- Task: pass a servo motor's torque to the first gear stage of a robot's waist.
- Meshes with a wheel of 110 teeth, module 3, 20° pressure angle, 26 mm wide, at 198 mm between centres.
- Sits on a motor shaft of 32 mm. Datum is the shaft's end: the shoulder is 52 mm up, and a 10 mm key stands 3 mm proud over 46 mm of length.
- An end washer, 42 mm across, with an M8 screw in the shaft holds it against the shoulder.
- The wheel's teeth lie from 2 to 28 mm above the shaft's end.
- Torque 35 N m continuous and 102 N m at peak, both ways, up to 2,800 rpm, in oil.
- Room: a round chamber of 90 mm.
- Needed: 200 a year.

Centres of 198 mm at module 3 leave 132 teeth in all, so the pinion has 22. Its tips are at 72 mm, well inside the 90 mm chamber.

Peak torque puts 102 / 0.033 = 3.1 kN on a tooth, about 120 MPa at its root over the wheel's 26 mm. The load reverses at every swing and the pinion turns five times as often as the wheel, so I choose case-hardened 16MnCr5. The face is 30 mm and overlaps the wheel by at least 1.5 mm at each end, so small height errors cost no contact.

The hub is 50 mm, below the 58.5 mm root circle, and the hob runs out freely over it. The pinion is 52.5 mm long, half a millimetre more than the shaft, so the washer clamps the pinion and not the shaft. The keyway is broached before hardening, and the bore is ground after it.

The part in FreeCAD (millimetres):

```python
"""Waist pinion. z = 0 is its washer end, 0.5 below the shaft's end; the shoulder is up."""

import math
import FreeCAD as App
import Part
from FreeCAD import Vector

LEAD = 0.8  # usual lead-in chamfer; the pinion's bore has half of it
MOTOR_SHAFT = 32
MOTOR_REACH = 58
MOTOR_KEY = 10
MOTOR_SHOULDER = 6
GEAR_MODULE = 3
PINION_TEETH = 22
BACKLASH = 0.15
PINION_FACE = 30
PINION_HUB = 50
KEY_PROUD = 3
PINION_PROUD = 0.5  # past the shaft's end, so that its washer clamps it against the shoulder
PINION_LENGTH = MOTOR_REACH - MOTOR_SHOULDER + PINION_PROUD


def gear_outline(teeth):
    """Involute teeth of 20 degrees, the first on +x."""
    pitch = GEAR_MODULE * teeth / 2
    base, root, tip = pitch * math.cos(math.radians(20)), pitch - 1.25 * GEAR_MODULE, pitch + GEAR_MODULE

    def flank(radius, side, tooth):
        roll, at_pitch = math.acos(min(base / radius, 1)), math.radians(20)
        half = (math.pi * GEAR_MODULE / 2 - BACKLASH) / (2 * pitch) + math.tan(at_pitch) - at_pitch - math.tan(roll) + roll
        turn = 2 * math.pi * tooth / teeth + side * half
        return Vector(radius * math.cos(turn), radius * math.sin(turn), 0)

    start, edges = max(base, root), []
    for k in range(teeth):
        if root < base:
            edges.append(Part.makeLine(flank(root, -1, k), flank(base, -1, k)))
        edges.append(Part.Arc(*(flank(r, -1, k) for r in (start, pitch, tip))).toShape())
        edges.append(Part.makeLine(flank(tip, -1, k), flank(tip, 1, k)))
        edges.append(Part.Arc(*(flank(r, 1, k) for r in (tip, pitch, start))).toShape())
        if root < base:
            edges.append(Part.makeLine(flank(base, 1, k), flank(root, 1, k)))
        edges.append(Part.makeLine(flank(root, 1, k), flank(root, -1, k + 1)))
    return Part.Face(Part.Wire(edges))


pinion = gear_outline(PINION_TEETH).extrude(Vector(0, 0, PINION_FACE))
pinion = pinion.fuse(Part.makeCylinder(PINION_HUB / 2, PINION_LENGTH)).removeSplitter()

# bore, with a lead-in at both ends
pinion = pinion.cut(Part.makeCylinder(MOTOR_SHAFT / 2, PINION_LENGTH))
rims = [e for e in pinion.Edges if e.isClosed() and abs(e.Curve.Radius - MOTOR_SHAFT / 2) < 1e-6]
pinion = pinion.makeChamfer(LEAD / 2, rims)

keyway = Part.makeBox(
    MOTOR_SHAFT / 2 + KEY_PROUD + 0.3, MOTOR_KEY, PINION_LENGTH, Vector(0, -MOTOR_KEY / 2, 0)
)  # DIN 6885
pinion = pinion.cut(keyway)

result = pinion
Part.show(result)
```
